Each end of a low belt conveyor needs a guard that keeps fingers from the drum and the belt's underside. Measured from the drum's axis, the belt's surface runs at 58 mm radius, and the side frames' undersides lie 66.5 mm below. The frames' inner faces are 580 mm apart and their outer faces 660 mm. With their end caps they reach 75 mm beyond the axis. M6 threads sit in the undersides, 310 mm either side of the centre line, 30 mm inboard and 30 mm outboard of the axis. A cross tube lies 60 to 100 mm inboard, with its top 68.5 mm below the axis. Over the same length a leg stands under each frame.

At one end the drum moves 6 mm inward and 15 mm outward for belt tension, and the guard must follow. No opening to the running belt may exceed 6 mm at the guard's outer edge. The guard may reach 90 mm beyond the axis. It sees damp air and hands, but no other load. Make 80 a year.

The guard has to close the drum from below and still travel with it. One sheet of 1.5 mm aluminium 5052, laser-cut and folded, does both and won't rust.

The face stands 75 mm beyond the axis. Its top lip turns 15 mm inward and ends 60 mm out and 18.5 mm below the axis: √(60² + 18.5²) − 58 = 4.8 mm from the belt. The lip also stiffens the long edge.

The floor runs back under the drum and laps 32 mm over the cross tube, so that no gap opens there when the guard moves out. Between the frames the face leaves 2 mm at each side. Two ears reach under the frames, with slots that give 21 mm of travel, matching the drum's 6 in and 15 out. At the fixed end the same piece is simply screwed down.

The face is flush with the frames' end caps, so with the drum 15 mm out, a plain face would leave 15 − 1.5 = 13.5 mm open at each end, and a finger would get in behind it to the running belt. Each end of the face therefore has a tab between floor and lip, folded 20 mm inward: it still laps the cap by 5 mm when the guard is fully out. The tab stops 3 mm short of floor and lip, to stay clear of their bends. Its upper corner lies 55 mm out and 23 mm below the axis, and so clears even a belt that wanders over to it: √(55² + 23²) − 58 = 1.6 mm.

The model, in build123d:

```python
"""End guard. Wraps a drum from below, as far as the cross tube; on its slots it follows the tail drum, with the same 5 mm gap.
Its face lies in the xy plane, with y up from the frames' underside and z outward. The sizes below count along the conveyor from its middle,
and up from the floor; there the drum's axis lies at 410 and 406.5."""

import math
from build123d import *

CLEAR = {3: 3.4, 4: 4.5, 5: 5.5, 6: 6.6, 8: 9, 10: 11, 12: 13.5}  # ISO 273, medium
FRAME_W = 40
FRAME_H = 120
FRAME_X, FRAME_TOP = 310, 460
FRAME_IN = FRAME_X - FRAME_W / 2
FRAME_BOTTOM = FRAME_TOP - FRAME_H
TAKE_IN, TAKE_UP = 6, 15  # travel of the tail drum: in, to lace the belt, and out, to tension it again
GUARD_T, GUARD_Y, GUARD_TOP, GUARD_LIP = 1.5, 485, 388, 15
GUARD_TAB = 20  # at each end of the face; it still laps the frame's end cap by 5 when the guard is fully out
GUARD_FLOOR_Y, GUARD_PLAY, GUARD_EAR_X, GUARD_EAR_Y = 318, 2, 324, (360, 472)  # the floor reaches over the cross tube, and hangs under the frames by two ears
GUARD_SCREWS_Y = (380, 440)
PZ = (0, 0, 1)
SIDES = (-1, 1)


def block(x, y, z, mode=Mode.ADD):
    with Locations((sum(x) / 2, sum(y) / 2, sum(z) / 2)):
        Box(abs(x[1] - x[0]), abs(y[1] - y[0]), abs(z[1] - z[0]), mode=mode)


def flange(a, b, height, t):
    """Folds a flange square to a sheet that lies from z = 0 to t, inside radius t. The bend starts on the line a to b and goes out
    to its right. height is the outside size: up from the underside or, if negative, down from the top."""
    along = Vector(b[0] - a[0], b[1] - a[1], 0)
    way = math.copysign(1, height)
    out = along.normalized().cross(Vector(PZ))
    with BuildSketch(Plane(origin=(*a, t / 2 + way * 1.5 * t), x_dir=out, z_dir=out.cross(Vector(0, 0, way)))) as section:
        Circle(2 * t)
        Circle(t, mode=Mode.SUBTRACT)
        Rectangle(2 * t, 2 * t, align=(Align.MIN, Align.MAX), mode=Mode.INTERSECT)
        with Locations((t, 0)):
            Rectangle(t, abs(height) - 2 * t, align=(Align.MIN, Align.MIN))
    extrude(section.sketch, along.length, along.normalized())


t, half, high, face = GUARD_T, FRAME_IN - GUARD_PLAY, GUARD_TOP - FRAME_BOTTOM - 2 * GUARD_T, GUARD_Y - GUARD_T
end = half - 2 * t  # where the tabs' bends start
with BuildPart() as guard:
    block((-end, end), (t, high), (0, t))
    flange((half, high), (-half, high), -GUARD_LIP, t)
    flange((-half, t), (half, t), GUARD_FLOOR_Y - GUARD_Y, t)
    flange((end, 2 * t), (end, high - t), -GUARD_TAB, t)  # the tabs stop short of the two long bends
    flange((-end, high - t), (-end, 2 * t), -GUARD_TAB, t)
    with BuildSketch(Plane.XZ):
        with Locations((0, sum(GUARD_EAR_Y) / 2 - face)):
            RectangleRounded(2 * GUARD_EAR_X, GUARD_EAR_Y[1] - GUARD_EAR_Y[0], 5)
        with Locations(*[(s * FRAME_X, y + (TAKE_IN - TAKE_UP) / 2 - face) for s in SIDES for y in GUARD_SCREWS_Y]):
            SlotCenterToCenter(TAKE_IN + TAKE_UP, CLEAR[6], rotation=90, mode=Mode.SUBTRACT)
    extrude(amount=t)

result = guard.part
```
